We count a toy rover's travel with a light gate and need the disc that interrupts it. The disc turns at 330 rpm and makes one turn per 17 mm of travel; a count should be 1 mm or finer.

It sits on a worm wheel's hub. Measure from the hub's shoulder, away from the wheel. The hub is 4.6 mm across with a flat 1.95 mm from the axis. It ends at 2.4 mm and may carry a moulding stub 0.6 mm high. A fixed ABS boss, 5.2 mm across, ends at 3.15 mm; the disc runs against it in grease and takes up to 0.6 N of end thrust.

The gate's slot spans 0.75 to 3.75 mm. Its legs reach in to 3.5 mm from the axis, and its floor lies 6.5 mm from the axis. The case's wall curves round the disc 5.7 mm from the axis.

200,000 a year, two in each rover.

Seventeen millimetres a turn at 1 mm a count asks for at least 17 edges. Twelve slots give 24, or 0.7 mm each. They are 1.1 mm wide and open at the rim, so the mould has no thin pins.

The disc is 10.8 mm across and 1 mm thick, which leaves 1.1 mm to the floor of the gate's slot and 0.3 mm to the case's wall. Its hub is 6.4 mm across and passes under the gate's legs with 0.3 mm to spare.

Black acetal blocks the light and slides well on the ABS boss. The hub is 3 mm long and ends 0.15 mm short of that boss. The worm wheel's hub thus ends 0.6 mm deep in the bore. A stub of the full 0.6 mm would end flush with the disc and could rub on the boss, so it must be trimmed to 0.4 mm before the disc goes on.

The bore copies the flatted hub 0.02 mm tighter all round, so a press fit holds the disc and the flat keeps it from slipping. A chamfer at the shoulder end leads it on.

The part in build123d (millimetres):

```python
"""Encoder disc."""

from functools import cache
from build123d import *

GATE_ROOM = 0.6  # for what a mould's gate leaves standing
LEAD_IN = 0.3  # chamfer at the mouths of bores, seats and slots
WORM_WHEEL_Y = (4.2, 6.6, 10.4, 13.6, 18.5)  # from the rover's centre plane: hub's end, disc's shoulder, the wheel's two faces, pinion's end
DISC_Y = WORM_WHEEL_Y[0] - GATE_ROOM  # the encoder disc runs against the case's boss; the hub's end, with its mould's gate trimmed to 0.4, lies sunk in the disc's bore
WORM_HUB_D = 4.6
WORM_HUB_FLAT = 1.95
DISC_D, DISC_T, DISC_HUB_D, DISC_SLOTS = 10.8, 1, 6.4, 12


def level(z):
    return Plane.XY.offset(z)


def discs(plane, centres, diameter, stretch=0):
    """Circles, or slots that are longer by stretch along x."""
    with BuildSketch(plane) as sketch:
        with Locations(*centres):
            if stretch:
                SlotCenterToCenter(stretch, diameter)
            else:
                Circle(diameter / 2)
    return sketch.sketch


def round_bar(z0, z1, diameter, taper=0, mode=Mode.ADD):
    extrude(discs(level(z0), [(0, 0)], diameter), z1 - z0, taper=taper, mode=mode)


def hub_section(plane, grow=0):
    with BuildSketch(plane) as sketch:
        Circle(WORM_HUB_D / 2 + grow)
        split(bisect_by=Plane.YZ.offset(WORM_HUB_FLAT + grow), keep=Keep.BOTTOM)
    return sketch.sketch


@cache
def make_encoder_disc():
    """Pressed on the worm wheel's flatted hub, up to its shoulder, before the two go into the case.

    z = 0 is the end that runs against the boss; the shoulder, from which the brief measures, is at z = 3.
    """
    length = WORM_WHEEL_Y[1] - DISC_Y
    with BuildPart() as disc:
        with BuildSketch():
            Circle(DISC_D / 2)
            with PolarLocations(DISC_D / 2, DISC_SLOTS, 180 / DISC_SLOTS):
                Rectangle(DISC_D - DISC_HUB_D - 1, 1.1, mode=Mode.SUBTRACT)
        extrude(amount=DISC_T)
        round_bar(0, length, DISC_HUB_D)
        extrude(hub_section(Plane.XY, -0.02), length, mode=Mode.SUBTRACT)
        extrude(hub_section(level(length), LEAD_IN - 0.02), -2 * LEAD_IN, taper=30, mode=Mode.SUBTRACT)
    return disc.part


result = make_encoder_disc()
```
